Closes the wire channel under a quadcopter's hollow arm. Left- and right-handed arms are in use, and one cover should fit both.
Datum: rotor axis, x outward along the arm, ground z 0, mm.
- Arm: 12 wide, channel 9.7 wide inside, lower edge z 25.7.
- It fills the gap from the arm's root at x −48 to the leg's flange at x −20.
- The arm swings over a face at z 24.4; stay above it.
- A 3 mm boss at (−32, 0) ends at z 27.1 and takes a 1.4 screw from below.
- Two webs in the arm fill y −2.1 to 2.1 at most.
- Four wires, up to 0.8 thick, lie about y 3.5 or −3.5, the lower two at z 27.7 and the upper two, 0.6 thick, at z 28.55, under a rib of the arm at x −42.5 that ends at z 28.85. They must not slip or rattle.
- 400,000 a year.

One cover for both hands means one mould, so everything on it is symmetrical about the arm's centreline. It is a plain ABS strip, 27.9 x 12 x 1.1 mm, moulded; its underside is at z 24.6 and passes the face below with 0.2 mm.

Four short tongues fit inside the channel with 0.1 mm on each side and keep the strip from twisting, so a single screw is enough. The screw's head sinks into a 3.1 mm counterbore, and the boss round it meets the arm's boss at z 27.1, so tightening doesn't bow the strip.

At x −42.5 a rib on each side rises to z 27.3, just under the wires, and keeps them between itself and the arm's own rib. Only one of the two ribs works on any arm; the other makes the cover fit the opposite hand.

The ribs alone don't grip the wires: they stand 1.55 mm apart, and a 0.6 wire on a 0.8 one fills only 1.4, so the wires would be at least 0.15 mm loose and could slip and rattle. A higher rib wouldn't surely cure that, as the wires can roll side by side. So before the cover goes on, a dab of neutral-cure silicone, about 5 mm long, binds all four to the arm's rib and wall at x −42.5. The cover follows while the dab is soft, as a hardened lump could hold its rib off. Whoever changes a motor has to cut the dab and lay a new one.

The model, in CadQuery:

```python
"""Wire cover."""

import math
import cadquery as cq

WALL = 1.15
THIN = 1.0
PLAY = 0.1
SMALL_CLEAR = 1.6
SMALL_SINK = 3.1
ARM_W = 12
ARM_LOW = 24.6
ARM_SPLIT = 25.7
WEBS = [(-1.4, -0.2, -34), (0.9, 2.1, -36.5)]
COVER_FROM, COVER_TO, COVER_SCREW = -48, -20, -32
KEEPER_X = -42.5  # ribs of arm and cover lie above and below the wires here, and a dab of silicone binds them to the arm
SEAT_Z, BOSS_Z = 26, 27.1  # screw seats and boss ends under the arm
MOTOR_WIRE = 0.8
WIRE_Z = 27.7
DRAFT = 0.6


def tan(degrees):
    return math.tan(math.radians(degrees))


def post(x, y, d, z0, z1, draft=DRAFT):
    """A round boss or core pin: d across at z0, narrowing toward z1."""
    high = z1 - z0
    return cq.Workplane(obj=cq.Solid.makeCone(d / 2, d / 2 - high * tan(draft), high, cq.Vector(x, y, z0)))


def ribs(xs, length, y0, y1, z1):
    """Ribs on the cover, centred at xs and on both sides, narrowing toward z1."""
    y = (y0 + y1) / 2
    return (
        cq.Workplane("XY", origin=(0, 0, ARM_SPLIT))
        .pushPoints([(x, side * y) for x in xs for side in (-1, 1)])
        .rect(length, y1 - y0)
        .extrude(z1 - ARM_SPLIT, taper=DRAFT)
    )


inner = ARM_W / 2 - WALL - PLAY

cover = (
    cq.Workplane("XY", origin=(COVER_FROM, 0, ARM_LOW))
    .box(COVER_TO - PLAY - COVER_FROM, ARM_W, ARM_SPLIT - ARM_LOW, centered=(False, True, False))
    .edges("|X and <Z")
    .chamfer(0.35)
)
cover = cover.union(ribs((COVER_FROM + 4.5, COVER_TO - 4.5), 5, inner - THIN, inner, ARM_SPLIT + 0.8))
cover = cover.union(ribs((KEEPER_X,), 1.2, WEBS[1][1] + 0.2, inner - PLAY, WIRE_Z - MOTOR_WIRE / 2))

# Boss for a small screw that goes up into the arm, and its hole
cover = cover.union(post(COVER_SCREW, 0, SMALL_SINK + 1.8, ARM_SPLIT, BOSS_Z))
cover = cover.cut(post(COVER_SCREW, 0, SMALL_SINK, ARM_LOW, SEAT_Z))
cover = cover.cut(
    cq.Workplane("XY", origin=(COVER_SCREW, 0, SEAT_Z)).circle(SMALL_CLEAR / 2).extrude(BOSS_Z - SEAT_Z)
)

result = cover
```
